The underside of a treadmill's rear end is open below its roller. Close it, so that nobody reaches the belt from behind, and leave room for toes.

y runs ahead from the rear end, z up from the floor, x to each side of the middle.

- Steel end caps on both sides reach down to z 133.5.
- A finger guard, moving with the belt's tension, rests on the cover at z 133. Its rear edge stands anywhere from 11 behind the rear end to 11 ahead of it, and no opening may show.
- The frame's lower flanges have their undersides at z 16.5, with one M4 thread each at x 348, y 145.
- The floor pan starts at y 165.5, underside z 15.
- The side skirts' inner faces stand at x 438.4 at z 133, and draw in straight to about x 397.4 at z 15.

Kicks are the only load. 20 a year.

One bent sheet closes the end: 1.5 mm DC01, laser cut, bent twice and coated.

The top is a level lip at z 133, just under the end caps. It reaches to y 13, about 9 ahead of the rounded bend's back, so the guard still overlaps it by 2 when it stands furthest forward. From the rear end the sheet slopes down and ahead, 115 along and 118 down, which is the toe room. It ends in a level foot that runs to y 165, half a millimetre short of the floor pan.

The foot lies against the frame's flanges, and two M4 screws hold it there. Both bends run the full width and stiffen the slope against kicks.

The sheet is 868 wide at the top and tapers to 791 at the foot. The taper starts 9 down the slope, clear of the bend, at x 434, where the skirts have already drawn in to x 436.2. That leaves about 4 to the skirts on each side at the lip, and about 2 or more all the way down. A top 872 wide would have 2 at the lip, but only 0.2 where the taper starts, and would scrape the skirts' paint.

CAD program (build123d, mm):

```python
"""Rear cover."""

from build123d import *

RIGHT = (1, 0, 0)
AHEAD = (0, 1, 0)
UP = (0, 0, 1)
SIDES = (1, -1)  # right, left
CLEAR = {3: 3.4, 4: 4.5, 5: 5.5, 6: 6.6, 8: 9, 10: 11, 12: 13.5}  # ISO 273, medium
HALF_W = 440
DECK_Z = 180
SKIRT_Z = 15
SIDE_D = 185
BAND = 47
RIDGE_X = 392
COVER_T = 1.5
UNDERCUT = 115
BAND_Z = DECK_Z - BAND
KEEL_X = HALF_W - (HALF_W - RIDGE_X) * (BAND_Z - SKIRT_Z) / (SIDE_D - BAND)
SKIRT_SCREW_X = 348
REAR_SCREW_Y = 145


def at(x, y, z, axis=UP, across=None):
    """A place whose z points along axis, and whose x along across."""
    return Location(Plane((x, y, z), x_dir=across or (AHEAD if abs(axis[0]) > 0.9 else RIGHT), z_dir=axis))


def on(points, z, axis=UP):
    return [at(x, y, z, axis) for x, y in points]


def block(x0, x1, y0, y1, z0, z1, mode=Mode.ADD):
    with Locations(((x0 + x1) / 2, (y0 + y1) / 2, (z0 + z1) / 2)):
        Box(abs(x1 - x0), abs(y1 - y0), abs(z1 - z0), mode=mode)


def drill(d, depth, places):
    """Holes that enter at each place, against its z."""
    with Locations(*places):
        Cylinder(d / 2, depth, align=(Align.CENTER, Align.CENTER, Align.MAX), mode=Mode.SUBTRACT)


def outline(corners, radius=0, plane=Plane.XY):
    """A sketch through corners, rounded by one radius or by one for each."""
    with BuildSketch() as sketch:
        turn = sum(a[0] * b[1] - a[1] * b[0] for a, b in zip(corners, corners[1:] + corners[:1]))
        Polygon(*corners[::1 if turn > 0 else -1], align=None)
        for corner, r in zip(corners, radius if isinstance(radius, (list, tuple)) else [radius] * len(corners)):
            if r:
                fillet(sketch.vertices().sort_by_distance(corner)[0], r)
    return placed(sketch.sketch, plane)


def placed(sketch, plane):
    return Sketch(sketch.moved(Location(plane)).faces())


def strip(corners, t, radius, plane=Plane.XY):
    """The section of a bent sheet: one face runs through corners, and the metal lies to its left. radius: inside each bend."""
    ways = [(Vector(b) - Vector(a)).normalized() for a, b in zip(corners, corners[1:])]
    lefts = [Vector(-way.Y, way.X) for way in ways]
    other = [Vector(c) + (a + b) * (t / (1 + a.dot(b))) for c, a, b in zip(corners, lefts[:1] + lefts, lefts + lefts[-1:])]
    radii = radius if isinstance(radius, tuple) else [radius] * (len(corners) - 2)
    outside = [a.cross(b).Z > 0 for a, b in zip(ways, ways[1:])]
    near = [0, *(r + t * o for r, o in zip(radii, outside)), 0]
    far = [0, *(r + t * (not o) for r, o in zip(radii, outside)), 0]
    return outline([*corners, *((p.X, p.Y) for p in other[::-1])], near + far[::-1], plane)


t, slope = COVER_T, Vector(0, UNDERCUT, SKIRT_Z - BAND_Z)
high, low = HALF_W - t - 4.5, KEEL_X - t - 2  # the skirts draw in by 2 before the taper starts
face = Plane((0, 0, BAND_Z), x_dir=RIGHT, z_dir=Vector(RIGHT).cross(slope))
with BuildPart() as cover:
    extrude(strip([(13, BAND_Z), (0, BAND_Z), (UNDERCUT, SKIRT_Z), (REAR_SCREW_Y + 20, SKIRT_Z)], t, t, Plane.YZ), high, both=True)
    for side in SIDES:
        corners = [(side * high, 9), (side * low, slope.length - 4), (side * low, 2 * slope.length), (side * HALF_W, 2 * slope.length), (side * HALF_W, 9)]
        extrude(outline(corners, plane=face), 3, both=True, mode=Mode.SUBTRACT)
        block(side * low, side * HALF_W, UNDERCUT - 2, 2 * UNDERCUT, 0, SKIRT_Z + 5, Mode.SUBTRACT)
    drill(CLEAR[4], t, on([(side * SKIRT_SCREW_X, REAR_SCREW_Y) for side in SIDES], SKIRT_Z + t))

result = cover.part
```
